- Insulates one side of a stator coil from the steel core, and from the next coil in the same slot, at 230 V and up to 130 °C. It ends up buried in resin.
- 24 to a motor, 480,000 a year.
- Section, from the motor's axis with x along the tooth: flank at y = 3 from x = 22 to 33.5; back of the tooth's shoe from (22, 3) to (21, 4.5); yoke face at x = 33.5; corners R0.5. The slot's middle is a line at 15° through the axis, with a mirrored liner beyond it.
- The core is 42 mm long. The coil turns round 2.7 mm beyond each end.
- The coil, 50 turns of 0.8 mm wire, is wound after the liner is in, so the slot side must be able to stand open.

The film must be thin, because every tenth of a millimetre comes off the copper. PET of 0.2 mm insulates 230 V and suits 130 °C. At this number it is cut flat on a steel-rule die and folded three times over a hot form.

It is 46.6 mm long, 2.3 mm past the core at each end, which keeps the wire away from the steel's edges and still fits under the turn of the coil.

In section it goes right round the coil side. A lip of 2.6 mm covers the shoe's back, 1.8 mm long, and passes its edge. The film then follows the flank and the yoke. The last leg is a flap, 13 mm long, which stays open for winding and then closes along the slot's middle. With the neighbour's flap, 0.4 mm of film parts the two coils. The first two folds follow the core's R0.5 corners.

The model, in CadQuery:

```python
"""Slot liner. Film right round one side of a coil; z = 0 is the middle of the core. The winder holds its flap open, which then parts the phases."""

import math
import cadquery as cq

TEETH, LAYERS, SHEET = 12, 84, 0.5
CORE_L = LAYERS * SHEET
TOOTH_W, TOOTH_X, YOKE_X = 6, 22, 33.5
SHOE_W, SHOE_X = 9, 21
SLOT_R = 0.5
LINER_T, LINER_OVER, LINER_LIP, FLAP_X, FLAP_PLAY = 0.2, 2.3, 2.6, 20.9, 0.02


def tan(degrees):
    return math.tan(math.radians(degrees))


def polar(radius, degrees):
    return radius * math.cos(math.radians(degrees)), radius * math.sin(math.radians(degrees))


HALF_PITCH = 180 / TEETH
SHOE_ANGLE = math.degrees(math.atan2((SHOE_W - TOOTH_W) / 2, TOOTH_X - SHOE_X))
LINER_RADII = (SLOT_R - LINER_T, SLOT_R - LINER_T, LINER_T)  # inside its three folds


def liner_line(inset):
    """Shoe, flank, yoke and middle of the slot, that far inside them: the two ends and the three corners between."""
    y, yoke = TOOTH_W / 2 + inset, YOKE_X - inset
    shoe, along, across = TOOTH_X + inset * tan(SHOE_ANGLE / 2), *polar(1, HALF_PITCH)
    back, up = polar(LINER_LIP - inset * tan(SHOE_ANGLE / 2), SHOE_ANGLE)
    flap = [(x, x * tan(HALF_PITCH) - (FLAP_PLAY + inset) / along) for x in (yoke, FLAP_X + inset * across)]
    return [(shoe - back, y + up), (shoe, y), (yoke, y), *flap]


outer, inner = liner_line(0), liner_line(LINER_T)
liner = (
    cq.Workplane("XY")
    .workplane(offset=-(CORE_L / 2 + LINER_OVER))
    .polyline([*outer, *inner[::-1]])
    .close()
    .extrude(CORE_L + 2 * LINER_OVER)
)
for line, more in ((inner, 0), (outer, LINER_T)):
    for corner, radius in zip(line[1:4], LINER_RADII):
        liner = liner.edges(cq.selectors.NearestToPointSelector((*corner, 0))).fillet(radius + more)

result = liner
```
